Design the bracket that holds a 25 g webcam on the shelf of a tilting cradle. The webcam must not twist when the cradle swings at 210°/s, and the bracket must come off so that other cameras can use the bare shelf.

Datum is the shelf's top and the tilt axis 19.5 mm above it. The shelf is 5 mm thick and 30 mm deep, and is screwed through from below. The webcam's body is 29 mm wide. Its underside is 11 mm above the shelf and its back 2 mm in front of the tilt axis.

From the back a lug 13.9 mm wide reaches to 4 mm behind the axis, between 23.5 and 37.5 mm up. Above 31.5 mm a knuckle on the lug continues to the rear and can rest on something. The lug has two M2.5 threads, 7 mm apart and 27.5 mm up, open to the rear. They are 4 mm long, in holes 5.5 mm deep. Quantity is 20 a year.

The lug gives three faces to hold by: two sides and a back. So the holder is a small chair, milled in one piece from 6061.

Two cheeks, 5 mm thick and 14 mm apart, take the 13.9 mm lug between them and stop it from twisting. A bridge, 8 mm high and 3.5 mm thick, joins them behind the lug, and the knuckle rests on its top at 31.5 mm. Two M2.5 × 8 screws go through the bridge from the rear and reach 4.5 mm into the lug. Below the bridge the space between the cheeks is open, right down through the base.

The base is 24 mm wide, 17.5 mm deep and 5 mm high, so it passes under the webcam with 6 mm to spare. M2 screws from below enter the cheeks, where there is height for 6 mm of thread. A 2.5 mm dowel pressed into the base near its front locates it on the shelf, and leaves with the holder so that the shelf stays flat.

The part in CadQuery (millimetres):

```python
"""Camera holder. The webcam's lug sits between the cheeks and on the bridge; two screws hold it from the rear."""

import cadquery as cq

PITCH = {1.6: 0.35, 2: 0.4, 2.5: 0.45, 3: 0.5}  # ISO 261 coarse
CLEAR = {1.6: 1.8, 2: 2.2, 2.5: 2.7, 3: 3.4}  # ISO 273
PRESS = 0.02
PIN_D = 2.5
SHELF_TOP = -19.5
HOLDER_W, CHEEK_T, HOLDER_BASE_T, HOLDER_FRONT, CHEEK_FRONT, CHEEK_REAR, CHEEK_TOP, CHEEK_CORNER = 24, 5, 5, -10, 2, 7.5, 12, 1.5
CHEEK_X, CHEEK_U = (HOLDER_W - CHEEK_T) / 2, (CHEEK_FRONT + CHEEK_REAR) / 2
HOLDER_PIN_U = -7
BRIDGE_FRONT, BRIDGE_H, BRIDGE_CORNER_R, CAMERA_SCREW_X = 4, 8, 3.2, 3.5  # joins the cheeks behind the webcam
CAMERA_SCREW_V = CHEEK_TOP - BRIDGE_H / 2


def tap_drill_depth(d, thread):
    return thread + 3 * PITCH[d]


def tapped_hole(body, plane, points, d, thread):
    body = body.copyWorkplane(cq.Workplane(plane)).pushPoints(points).hole(d, thread)
    return body.copyWorkplane(cq.Workplane(plane)).pushPoints(points).hole(d - PITCH[d], tap_drill_depth(d, thread))


CHEEK_THREAD = 6
CHEEK_H, CHEEK_GAP = CHEEK_TOP - SHELF_TOP, HOLDER_W - 2 * CHEEK_T
CAMERA_SCREWS = [(side * CAMERA_SCREW_X, CAMERA_SCREW_V - SHELF_TOP) for side in (-1, 1)]


def holder_side():
    return cq.Workplane("YZ").polyline([(HOLDER_FRONT, 0), (CHEEK_REAR, 0), (CHEEK_REAR, CHEEK_H), (CHEEK_FRONT, CHEEK_H), (CHEEK_FRONT, HOLDER_BASE_T), (HOLDER_FRONT, HOLDER_BASE_T)]).close()


def holder_window():
    """Between the cheeks, under the bridge, and open below."""
    return (
        cq.Workplane("XY", origin=(0, CHEEK_FRONT - 1, 0))
        .box(CHEEK_GAP, CHEEK_REAR - CHEEK_FRONT + 1, CHEEK_H - BRIDGE_H, centered=(True, False, False))
        .edges("|Y and >Z")
        .fillet(BRIDGE_CORNER_R)
    )


holder = holder_side().extrude(HOLDER_W / 2, both=True).edges("|X and >Z").chamfer(CHEEK_CORNER)
holder = holder.cut(holder_window())
holder = holder.cut(
    cq.Workplane("XY", origin=(0, 0, CHEEK_H - 2 * BRIDGE_H))
    .box(CHEEK_GAP, BRIDGE_FRONT, 2 * BRIDGE_H, centered=(True, False, False))
)

underside = cq.Plane(origin=(0, CHEEK_U, 0), xDir=(1, 0, 0), normal=(0, 0, -1))
holder = tapped_hole(holder, underside, [(-CHEEK_X, 0), (CHEEK_X, 0)], 2, CHEEK_THREAD)
holder = (
    holder.copyWorkplane(cq.Workplane("XY", origin=(0, 0, HOLDER_BASE_T)))
    .pushPoints([(CHEEK_X, HOLDER_PIN_U)])
    .hole(PIN_D - PRESS)
)
holder = holder.copyWorkplane(cq.Workplane("XZ")).pushPoints(CAMERA_SCREWS).hole(CLEAR[2.5])

result = holder
```
